At the motor end of a linear actuator, this piece closes the body and holds the screw's fixed bearings against 578 N in use and 2.7 kN when the motor stalls, either way. Measured across and up from the screw's axis, the body is 65 mm wide, with its underside at −24, and offers a 25.4 mm bore, 3 mm dowels at (±11.3, −13.4) and M4 threads at (±27.5, 10.7) and (±21, −13.5); the bearing pair is 22 mm across and 14 mm long, and its retainer has a 21.9 mm nose and four M3 screws on a 29 mm circle. A stop tube, 25 mm outside and 18 inside, bears on the head 4 mm inside the bore, a 38 × 0.2 mm sealing band lies at height 35.3 under a 60° dovetailed clamp, 38.6 mm wide at its top at 42, and outside sits a motor housing with M4 screws at (±15, ±19.5) and 3 mm dowels at (±28, −5); 1,000 are needed yearly.

The bearing seat, the dowel holes and the dovetail must agree with one another, so the head is milled from 6061-T6 and anodised.

It is 16.5 mm thick. The seat is 15.5 mm deep, which takes the 14 mm pair and leaves 1.5 mm for the retainer's nose. The pair rests on a shoulder with an 18 mm opening, backed by a 4 mm spigot. The stall force toward the body passes through the neck between the seat's corner and the spigot's root, which is 1.6 mm thick: 2.7 kN over its 114 mm² is 24 MPa, and bending over a 1.6 mm lever adds about 150 MPa, against a yield strength of 276 MPa.

The spigot is 24.4 mm across, 1 mm under the bore. It backs the stop tube; the two dowels place the head, and a tight spigot would fight them.

The body's screws sink into 8 mm counterbores with 9 mm of metal under their heads, so the motor housing can sit flat over them. The M3 threads keep 2 mm of wall to the bearing seat, below its lead-in.

CAD program (build123d, mm):

```python
"""Drive head."""

import math
from build123d import *

SIDES = (1, -1)
EDGE_BREAK = 0.3
LEAD_IN = 0.5
M3 = (3, 0.5, 2.5)
M4 = (4, 0.7, 3.3)
M4_CLEAR = 4.5
M4_BORE = 8  # counterbore for a cap screw
PILOT_PITCHES = 4  # a blind hole is drilled so far past its thread
DOWEL_D = 3
DOWEL_DEPTH = 6.5
DOWEL_TIGHT, DOWEL_SLIP = 2.98, 3.02  # reamed: each dowel is pressed into one piece and slips into the other
BODY_BOTTOM = -24
LIP_TOP = 35.3
UPPER_PORT = (27.5, 10.7)
LOWER_PORT = (21, -13.5)
PORTS = [(s * y, z) for s in SIDES for y, z in (UPPER_PORT, LOWER_PORT)]
HEAD_DOWEL = (11.3, -13.4)
HEAD_DOWELS = [(s * HEAD_DOWEL[0], HEAD_DOWEL[1]) for s in SIDES]
DOVETAIL_W, DOVETAIL_ANGLE = 38.6, 60
HEAD_W, HEAD_TOP, HEAD_R = 66, 42, 2.5
DRIVE_HEAD_T = 16.5
SPIGOT_D, SPIGOT_L = 24.4, 4  # backs the stop; it clears the bore, for the dowels place the head
BEARING_D = 22
SHOULDER_D, SHOULDER_T = 18, 1  # the bearing pair rests on this shoulder
RETAINER_PCD, RETAINER_THREAD = 29, 8
RETAINER_SCREWS = [(y * RETAINER_PCD / 2, z * RETAINER_PCD / 2) for y, z in ((1, 0), (0, 1), (-1, 0), (0, -1))]
HEAD_GRIP = 9  # under the heads of its screws
HOUSING_SCREW = (15, 19.5)
HOUSING_THREAD = 10.5
HOUSING_SCREWS = [(s * HOUSING_SCREW[0], t * HOUSING_SCREW[1]) for s in SIDES for t in SIDES]
HOUSING_DOWEL = (28, -5)
HOUSING_DOWELS = [(s * HOUSING_DOWEL[0], HOUSING_DOWEL[1]) for s in SIDES]
LOW = (Align.CENTER, Align.CENTER, Align.MIN)


def across(x, way=1):
    """The plane across the axis at x, facing +x or -x."""
    return Plane(origin=(x, 0, 0), x_dir=(0, way, 0), z_dir=(way, 0, 0))


def spots(x, points, way=1):
    """Places on a face across the axis, for points (y, z)."""
    return [across(x, way).location * Pos(way * y, z) for y, z in points]


def pilot_depth(thread, depth):
    return depth + PILOT_PITCHES * thread[1]


def tapped_hole(thread, depth):
    Hole(thread[0] / 2, depth)
    Hole(thread[2] / 2, pilot_depth(thread, depth))


def dowel_hole(d):
    Hole(d / 2, DOWEL_DEPTH)
    CounterSinkHole(d / 2, DOWEL_D / 2 + EDGE_BREAK, 1, 90)


def head_outline():
    with BuildSketch() as outline:
        with Locations((0, (HEAD_TOP + BODY_BOTTOM) / 2)):
            RectangleRounded(HEAD_W, HEAD_TOP - BODY_BOTTOM, HEAD_R)
    return outline.sketch


def dovetail_y(z):
    return DOVETAIL_W / 2 + (HEAD_TOP - z) / math.tan(math.radians(DOVETAIL_ANGLE))


def head_block(thickness, shoulder):
    """The head before its threads and the housing's dowel holes. The face on the body lies at x = 0, and the head toward +x."""
    with BuildPart() as head:
        extrude(across(0) * head_outline(), amount=thickness, dir=(1, 0, 0))
        with Locations(across(0, -1)):
            Cylinder(SPIGOT_D / 2, SPIGOT_L, align=LOW)
        chamfer(head.edges().sort_by(Axis.X)[0], LEAD_IN)
        with BuildSketch(Plane.YZ):
            Polygon((-dovetail_y(LIP_TOP), LIP_TOP), (dovetail_y(LIP_TOP), LIP_TOP), (DOVETAIL_W / 2, HEAD_TOP), (-DOVETAIL_W / 2, HEAD_TOP), align=None)
        extrude(amount=thickness, mode=Mode.SUBTRACT)
        with Locations(across(thickness)):
            CounterBoreHole(SHOULDER_D / 2, BEARING_D / 2, thickness - shoulder)
            CounterSinkHole(BEARING_D / 2, BEARING_D / 2 + LEAD_IN, 1, 90)
        with Locations(*spots(0, HEAD_DOWELS, -1)):
            CounterSinkHole(DOWEL_SLIP / 2, DOWEL_D / 2 + EDGE_BREAK, thickness, 90)
        with Locations(*spots(thickness, PORTS)):
            CounterBoreHole(M4_CLEAR / 2, M4_BORE / 2, thickness - HEAD_GRIP)
    return head.part


with BuildPart() as head:
    add(head_block(DRIVE_HEAD_T, SHOULDER_T))
    with Locations(*spots(DRIVE_HEAD_T, RETAINER_SCREWS)):
        tapped_hole(M3, RETAINER_THREAD)
    with Locations(*spots(DRIVE_HEAD_T, HOUSING_SCREWS)):
        tapped_hole(M4, HOUSING_THREAD)
    with Locations(*spots(DRIVE_HEAD_T, HOUSING_DOWELS)):
        dowel_hole(DOWEL_TIGHT)

result = head.part
```
